The palm is the end plate of a gripper's box and carries fingers and drive. From the centre of its outer face, with depths inward: the walls stand 134 mm apart, with ledges 5 mm deep and M2 cover screws 2.75 mm deep, at x = 0 and ±60 along two edges and y = 0 and ±57 along the others. The walls' corners are solid from (±65, ±65) outward. Tie posts take M3 screws at (±32, ±63). A 19.95 mm nut needs a journal below 16.5 mm; above that lie its thrust bearings, 35 mm across. The back of its gear turns 20 mm deep. The finger base enters by 5 mm with a 36 mm spigot and has M4 screws at (±21, ±15). A 42 x 16 mm crosshead dips 1.3 mm below the face.

The drive block seats 22 mm deep, over x = -45.5 to -28.5 and y = ±21.5, with M4 screws at (-40.5, ±16) and 5 mm dowels at (-33, ±16). When the jaws open, the nut pushes inward with up to 2 kN; the wrist bends the plate with 125 N m. Four a year.

Nut and drive must line up, so one piece holds both. It is milled from 6061-T6 from both sides, with the nut's journal and the bearings' seat cut in one set-up.

Most of it is a 5 mm plate, as deep as the ledges allow. With 125 N m about the x axis, each pair of tie screws reacts with about 1 kN, 40 mm outside the finger base. That bends the 134 mm wide section to 72 MPa. About the y axis the pairs stand only 64 mm apart and react with 2 kN. If the ledges give no help, each screw then bends half the width, 67 mm, to about 142 MPa. 6061-T6 yields at 240 MPa.

Only the middle is deep. A boss of 21.5 mm radius surrounds the nut and runs out to one side, where a pad carries the drive block. The 20 mm journal is 3 mm long, and the same lip takes the nut's 2 kN at 6 MPa in shear and about 50 MPa in bending. The seat above is 36 mm wide and also centres the finger base's spigot.

A pocket 1.5 mm deep clears the crosshead. The edges are tapped for the cover screws, and each corner has a 20 mm hole.

CAD program (CadQuery, mm):

```python
"""Palm. Its outer face lies at z = 140 and looks toward +z, so a depth in the brief is 140 - z."""

import cadquery as cq

CELL = 140
HALF = CELL / 2
BREAK = 0.3  # chamfers
TIE_X, TIE_Y = 32, 63  # end plate screws
TIES = [(sx * TIE_X, sy * TIE_Y) for sx in (1, -1) for sy in (1, -1)]
SIDE_T = 5
SIDE_IN = HALF - SIDE_T
LEDGE_T = 2
FRAME = SIDE_IN + LEDGE_T
FRAME_CORNER = 4.5
SIDE_HOLE, SIDE_PITCH = 20, 100
EDGE_AT = HALF - 2.75  # cover screws from the middle of a face
WIDE_ROW, NARROW_ROW = (-60, 0, 60), (-57, 0, 57)
SHIM_T = 0.5
DOWEL_HOLE = (8.5, 9)
AXIAL_H = 4
PIN_DRILL = 4.8
PIN_TIGHT = 4.98
JAW_R = 3
SINK, SINK_FLOOR = (48, 17), 138.5  # room for the crosshead
BASE_SCREWS = [(sx * 21, sy * 15) for sx in (1, -1) for sy in (1, -1)]
NUT_BORE = 20
NUT_SEAT_D = 36
NUT_COLLAR = (33, 3)
WEB_AT = 135
PALM_LIP = 3
PALM_R = 21.5
NUT_FLOOR = WEB_AT - SHIM_T - 2 * AXIAL_H - NUT_COLLAR[1]
APEX = 100
BLOCK_X = (28.5, 45.5)
BLOCK_Z = (-18, 14)
BLOCK_SCREWS, BLOCK_PINS = ([(x, y) for y in (16, -16)] for x in (40.5, 33))
PALM_BOSS, PALM_PAD = NUT_FLOOR - PALM_LIP, APEX - BLOCK_Z[0]
TAP_DEPTH = {"frame": 5.7, "block": 9.1, "base": 6.6}
TAP_CORE = {2: (1.6, 1), 4: (3.3, 1.1)}  # tap drill, and how much deeper it goes
CLEARANCE = {3: 3.4}
SUNK_HEAD = {3: 6.72}  # ISO 10642


def turned(*points):
    """A half section (radius, z) revolved about Z."""
    return cq.Workplane("XZ").polyline(points).close().revolve(360, (0, 0, 0), (0, 1, 0))


def tapped(d, depth):
    """A blind tapped hole below z = 0: the thread, then the tap drill and its point."""
    core, more = TAP_CORE[d]
    return turned((0, 0), (d / 2, 0), (d / 2, -depth), (core / 2, -depth), (core / 2, -depth - more), (0, -depth - more - 0.3 * core))


def reamed(d):
    """A dowel's blind hole below z = 0."""
    (deep, drilled), core = DOWEL_HOLE, PIN_DRILL / 2
    return turned((0, 0), (d / 2, 0), (d / 2, -deep), (core, -deep), (core, -drilled), (0, -drilled - 0.3 * PIN_DRILL))


def countersunk(d, depth):
    """A clearance hole below z = 0 for a countersunk screw."""
    hole, head = CLEARANCE[d] / 2, SUNK_HEAD[d] / 2
    return turned((0, 0), (head, 0), (hole, hole - head), (hole, -depth), (0, -depth))


def placed(hole, plane, spots):
    """Copies of a hole at points of a plane, each going in against the plane's normal."""
    shape = hole.val()
    return cq.Workplane(plane).pushPoints(spots).eachpoint(lambda loc: shape.moved(loc), useLocalCoordinates=True)


PALM_SCREWS, PALM_PINS = ([(-x, y) for x, y in spots] for spots in (BLOCK_SCREWS, BLOCK_PINS))

r = NUT_SEAT_D / 2

# The end plate with its corner holes
palm = (
    cq.Workplane("XY", origin=(0, 0, CELL - SIDE_T))
    .rect(2 * FRAME, 2 * FRAME)
    .extrude(SIDE_T)
    .edges("|Z")
    .chamfer(FRAME_CORNER)
    .faces(">Z")
    .workplane()
    .rarray(SIDE_PITCH, SIDE_PITCH, 2, 2)
    .hole(SIDE_HOLE)
)

# The boss around the nut, and the pad for the block
boss = (
    cq.Workplane("XY", origin=(0, 0, PALM_BOSS))
    .moveTo(0, -PALM_R)
    .threePointArc((PALM_R, 0), (0, PALM_R))
    .lineTo(-BLOCK_X[1], PALM_R)
    .lineTo(-BLOCK_X[1], -PALM_R)
    .close()
    .extrude(CELL - SIDE_T - PALM_BOSS)
)
pad = cq.Workplane("XY", origin=(-BLOCK_X[1], -PALM_R, PALM_PAD)).box(
    BLOCK_X[1] - BLOCK_X[0], 2 * PALM_R, PALM_BOSS - PALM_PAD, centered=False
)
palm = palm.union(boss).union(pad)

# The nut's seat and the room for the crosshead
palm = palm.cut(
    turned((0, PALM_BOSS), (NUT_BORE / 2, PALM_BOSS), (NUT_BORE / 2, NUT_FLOOR), (r, NUT_FLOOR), (r, CELL - BREAK), (r + BREAK, CELL), (0, CELL))
)
palm = palm.cut(
    cq.Workplane("XY", origin=(0, 0, SINK_FLOOR))
    .rect(*SINK)
    .extrude(CELL - SINK_FLOOR)
    .edges("|Z")
    .fillet(JAW_R)
)

# Where the side plates' screws enter
edge = tapped(2, TAP_DEPTH["frame"])
for nx, ny, row in ((0, 1, WIDE_ROW), (-1, 0, NARROW_ROW), (0, -1, WIDE_ROW), (1, 0, NARROW_ROW)):
    side = cq.Plane(origin=(nx * FRAME, ny * FRAME, HALF + EDGE_AT), xDir=(0, 0, 1), normal=(nx, ny, 0))
    palm = palm.cut(placed(edge, side, [(0, a) for a in row]))

# The block's screws and dowels, from below
below = cq.Plane(origin=(0, 0, PALM_PAD), xDir=(1, 0, 0), normal=(0, 0, -1))
palm = palm.cut(placed(tapped(4, TAP_DEPTH["block"]), below, PALM_SCREWS))
palm = palm.cut(placed(reamed(PIN_TIGHT), below, PALM_PINS))

# The base's screws and the end plate's own, from the outer face
outer = cq.Plane(origin=(0, 0, CELL), xDir=(1, 0, 0), normal=(0, 0, 1))
palm = palm.cut(placed(tapped(4, TAP_DEPTH["base"]), outer, BASE_SCREWS))
palm = palm.cut(placed(countersunk(3, SIDE_T), outer, TIES))

result = palm
```
